When our robot turns past its limit, a lug on the column pushes a steel block along a trough in the base. I need the cushion that the block runs into, one for each end of the trough, so 800 a year.

Heights count from the trough's floor, lengths from its middle. The trough is 164 mm long and 38 mm wide, with 8 mm corner radii. A 24.8 mm steel rod runs lengthwise through it on the centreline, 19 mm up, and passes through your part. The block is 28 mm long and must first touch the cushion when its centre has moved 37 mm. The lug sweeps past 52 mm above the floor.

The worst push is 12 kN: 1,880 N m at 158 mm radius. The trough is open to dust and grease, from 0 to 45 °C.

The block's position fixes the length: 82 - 37 - 14 = 31 mm. What remains is to fill the trough with something that gives, and polyurethane does so while standing up to grease.

The cushion is 34 mm wide, which leaves 2 mm on each side to bulge into, and 38 mm high, so that the rod's hole lies at mid-height with 6.5 mm above and below. The hole is 25 mm, an easy fit on the rod. The section round it is 34 × 38 - 491 = 800 mm², so 12 kN presses it to 15 MPa. The rounded corners leave less area at the end faces, which give first.

The corners have 6 mm radii, so that they clear the trough's 8 mm ones and the end sits flat against the wall. The shape is a plain block with one hole, sawn from bar, milled round at its four upright corners and drilled in a jig, and needs no mould.

CAD program (build123d, mm):

```python
"""Base buffer. The trough's floor is at z = 171, and x = 0 is the buffer's own middle, which sits 66.5 mm from the trough's."""

from types import SimpleNamespace as Sizes
from typing import NamedTuple
from build123d import *

FRONT = (1, 0, 0)
FAR = (0, 1, 0)
UP = (0, 0, 1)
THREAD_PITCH = {3: 0.5, 4: 0.7, 5: 0.8, 6: 1, 8: 1.25, 10: 1.5, 12: 1.75, 16: 2, 32: 1.5}
LEAD_IN = 0.5


def facing(way, x=0, y=0, z=0):
    """The plane through a point that looks along an axis."""
    return Plane((x, y, z), x_dir=FAR if way[0] else FRONT, z_dir=way)


def pair(pitch, y=0):
    return [(-pitch / 2, y), (pitch / 2, y)]


class Cut(NamedTuple):
    """Round machined features. face and sink clear what stands above the plane; seat, lead-in, pocket, drill, blind, ream, tap and tap through go below it."""
    kind: str
    on: Plane
    d: float
    depth: float
    spots: list = [(0, 0)]


NOSE = Sizes(wide=204, face=-215, top=232, back=-136, step=(-184, 209), wall=12, passage=146, floor=122, roof=160, port=66, port_z=156)
J1_STOP = Sizes(y=-162, z=190, trough=(164, 38, 8), floor=171, rod=24.8, hole=25, screws=pair(184), dog=(28, 36, 2), dog_top=237, buffer=(31, 34, 6),
                lug=(30, 26, 4), lug_z=236, lug_out=172)


def steps(start, *stages):
    """Half-section points of a stepped round: (diameter, up to) in turn from start."""
    points = []
    for d, end in stages:
        points += [(d / 2, start), (d / 2, end)]
        start = end
    return points


def spin(outside, inside=None, edge=LEAD_IN, on=Plane.XY, mode=Mode.ADD):
    """Revolves the section between two rising lines of (radius, height), with its square outer corners chamfered."""
    inside = inside or [(0, outside[0][1]), (0, outside[-1][1])]
    corners, points = [Vector(p) for p in outside + inside[::-1]], []
    for before, here, after in zip(corners[-1:] + corners, corners, corners[1:] + corners[:1]):
        come, go = here - before, after - here
        if edge and here.X and come.normalized().cross(go.normalized()).Z > 0.99:
            size = min(edge, come.length / 3, go.length / 3)
            points += [here - come.normalized() * size, here + go.normalized() * size]
        else:
            points.append(here)
    with BuildSketch(Plane(on.location * Plane.XZ.location)) as half:
        Polygon(*points, align=None)
    revolve(half.sketch, Axis(on.origin, on.z_dir), mode=mode)


def oblong(on, wide, high, corner=0, at=(0, 0)):
    with BuildSketch(on) as sketch:
        with Locations(at):
            RectangleRounded(wide, high, corner) if corner else Rectangle(wide, high)
    return sketch.sketch


def cutter(cut):
    """What one hole or seat takes away."""
    r, deep = cut.d / 2, cut.depth
    if cut.kind in ("face", "sink"):
        side = steps(0, (cut.d, deep))
    elif cut.kind == "seat":
        side = [(r, -deep), (r, -LEAD_IN), (r + LEAD_IN, 0)]
    elif cut.kind == "lead-in":
        side = [(r - LEAD_IN, -deep - LEAD_IN), (r + deep, 0)]
    elif cut.kind == "tap":
        pitch = THREAD_PITCH[cut.d]
        side = steps(-deep - 2 * pitch, (cut.d - pitch, -deep), (cut.d, 0))
    else:
        side = steps(-deep, (cut.d, 0))
    with BuildPart() as tool:
        spin(side, edge=0)
    return tool.part


def machine(*cuts):
    for cut in cuts:
        tool = cutter(cut)
        with Locations(*[cut.on.location * Pos(*spot) for spot in cut.spots]):
            add(tool, mode=Mode.SUBTRACT)


def rod_hole(section):
    return Cut("drill", facing(FRONT, section[0] / 2, 0, J1_STOP.z), J1_STOP.hole, section[0])


BASE_BUFFER = (J1_STOP.buffer, J1_STOP.floor, NOSE.step[1])


def block_on_rod(section, low, top):
    with BuildPart() as block:
        extrude(oblong(facing(UP, z=low), *section), top - low)
        machine(rod_hole(section))
    return block.part


result = block_on_rod(*BASE_BUFFER)
```
